Cooling water has to pass between a fitting on a furnace lid and the jacket of an exhaust cooler. There are two identical places per furnace, so 80 a year.

Datum: the bottom of the fitting's socket, with z up. The fitting is a compression type for 8 mm tube, 10 deep, and points straight up. The cooler is an upright tube of 42.4 outside diameter, its axis at x = −40, y = −44. Its 6 mm port faces +x at z = 303; the cooler is of stainless steel.

About 7 l/min flows, at 2 bar at most. The lid is warm, and the fitting is undone when the cooler comes off.

The port faces sideways, only 18.8 from the fitting's line in x. A tube rising straight up would have no room to turn in: a bend of 24 radius, three times the tube's diameter, takes up 24 on each leg. So the tube first runs out to x = 56, then climbs, leaning out to x = 92, and comes back level into the port. The last leg keeps about 80 of straight for the weld.

The foot rises 80 before the first bend. About 60 of that stays straight, enough for the 10 mm socket and the nut.

Three bends of one radius make the whole shape, with at least 23 of straight between them for the bender's clamp.

The tube is 8 × 1 in stainless 304, so its 6 mm bore matches the port. At 7 l/min the water runs at about 4 m/s. The material welds to a stainless cooler and does not rust inside.

CAD program (build123d, mm):

```python
"""Cooler feed tube."""

from build123d import *

G12 = dict(d=21.3, wall=2.6, thread=20.96, core=19, pitch=1.814, deep=13, reach=28, body=27, flats=24)  # ISO 7-1: taper R1/2 in Rp1/2 of EN 10241 fittings, sealed with PTFE paste; drawn at the gauge diameter
FITTING_H = 22
FITTING_SOCKET = 10
COOLER_D = 42.4
COOLER_PORT_Z = 2765
WATER_TUBE_D = 8
TUBE_WALL = 1
TUBE_BEND = 24
FEED_XS = (-385, 40)
FEED_OFF = 44
FEED_Z = 2422


def bent_tube(d, wall, radius, *points):
    with BuildPart() as part:
        with BuildLine() as path:
            FilletPolyline(*points, radius=radius)
        with BuildSketch(Plane(points[0], z_dir=Vector(points[1]) - Vector(points[0]))):
            Circle(d / 2)
            Circle(d / 2 - wall, mode=Mode.SUBTRACT)
        sweep(path=path.wire())
    return part.part


TUBE_SEAT = FITTING_H - FITTING_SOCKET
COOLER_TUBE_Z = FEED_Z + G12["reach"] + TUBE_SEAT
COOLER_RISE = COOLER_PORT_Z - COOLER_TUBE_Z
COOLER_FEED_RUN = [(0, 0, 0), (0, 0, 80), (56, -20, 90), (92, -FEED_OFF, COOLER_RISE), (COOLER_D / 2 - FEED_XS[1], -FEED_OFF, COOLER_RISE)]

result = bent_tube(WATER_TUBE_D, TUBE_WALL, TUBE_BEND, *COOLER_FEED_RUN)
```
